A welded metal bellows seals the stem of this valve, and its upper end needs an anchor that also closes the top of the vacuum chamber. Depths count down from the anchor's top face, on which an aluminium cap presses with 34 kN.

- Gasket: annealed copper, 61.65 by 51 mm, top face at 3.2 mm, to be bitten on a 55.9 mm circle.
- Surrounding flange: bore 61.8 mm.
- Bellows: 46 mm outside, 26 mm inside, 0.12 mm foil, upper end at 5.2 mm. Its joint must be gas-tight and leave no crevice toward the vacuum, which is outside the bellows.
- Stem nut: 25 mm body passing through, with a flange 29.9 mm across and 3 mm thick whose top is level with the datum. It must be centred, and trapped but not clamped.

Bakes reach 150 °C. Quantity: 1,500 a year.

One turned 304 disc can do all of this: seal on the copper, hold the bellows and centre the nut.

It is 61.7 mm across, which leaves 0.1 mm in the flange's bore. The underside carries a CF knife edge on 55.9 mm with a 20° outer flank. Under 34 kN it sees 34,000 / (π × 55.9) = 194 N per mm.

The foil is only 0.12 mm thick, and a weld to a solid plate would burn it before the plate melted. So the plate ends in a lip 46 mm across and 0.4 mm thick, with a 1.2 mm groove behind it down to 44 mm. The weld runs round the rim, on the vacuum side, so no gap is left there.

A 30 mm recess in the top, 3.1 mm deep, centres the nut's flange and leaves it 0.1 mm of axial play. The 26 mm bore clears the nut's body by 0.5 mm on each side.

CAD program (OpenSCAD, mm):

```openscad
// Bellows plate. z = 0 is the plane where a whole CF50 flange would meet its mate;
// the brief's datum, the top face, is at z = 4.

$fn = 192;
eps = 0.01;

SLIP = 0.1;
BREAK = 0.3;
KNIFE_TIP = 0.65;
KNIFE_FLOOR = 1.2;
KNIFE_FOOT = 0.3;
CF_FLANK = 20;
SEAL_RECESS_D = 61.8;
SEAL_KNIFE_D = 55.9;
PLATE_D = SEAL_RECESS_D - SLIP;
PLATE_T = 4;
PLATE_RECESS_D = 30;
PLATE_LEDGE = 0.9;
BELLOWS_D = 46;
BELLOWS_BORE = 26;
// the bellows' upper end is welded to this lip at the rim, on the vacuum side
LIP_T = 0.4;
LIP_GAP = 1.2;
LIP_NECK_D = 44;
PLATE_LIP = -1.2;

// Revolves a closed outline of [diameter, z] about Z.
module turned(outline) {
    rotate_extrude()
        polygon([for (p = outline) [p[0] / 2, p[1]]]);
}

function sleeve(bore, d, z0, z1) = [[bore, z0], [d, z0], [d, z1], [bore, z1]];

// A CF knife edge as [diameter, depth]: its inner foot, its tip and the end of its outer flank.
function knife(tip_d, end_d) = [
    [tip_d - 2 * KNIFE_FOOT, KNIFE_FLOOR],
    [tip_d, KNIFE_TIP],
    [end_d, KNIFE_TIP + (end_d - tip_d) / 2 * tan(CF_FLANK)]
];

PLATE_KNIFE = knife(SEAL_KNIFE_D, PLATE_D);

module plate() {
    difference() {
        turned([
            [BELLOWS_BORE, PLATE_LIP],
            [BELLOWS_D, PLATE_LIP],
            [BELLOWS_D, KNIFE_FLOOR],
            each PLATE_KNIFE,
            [PLATE_D, PLATE_T - BREAK],
            [PLATE_D - 2 * BREAK, PLATE_T],
            [BELLOWS_BORE, PLATE_T]
        ]);

        // gap behind the weld lip
        turned(sleeve(LIP_NECK_D, BELLOWS_D + eps, PLATE_LIP + LIP_T, PLATE_LIP + LIP_T + LIP_GAP));

        // recess with its chamfered rim
        turned([
            [0, PLATE_LEDGE],
            [PLATE_RECESS_D, PLATE_LEDGE],
            [PLATE_RECESS_D, PLATE_T - BREAK],
            [PLATE_RECESS_D + 2 * BREAK, PLATE_T],
            [PLATE_RECESS_D + 2 * BREAK, PLATE_T + eps],
            [0, PLATE_T + eps]
        ]);
    }
}

plate();
```
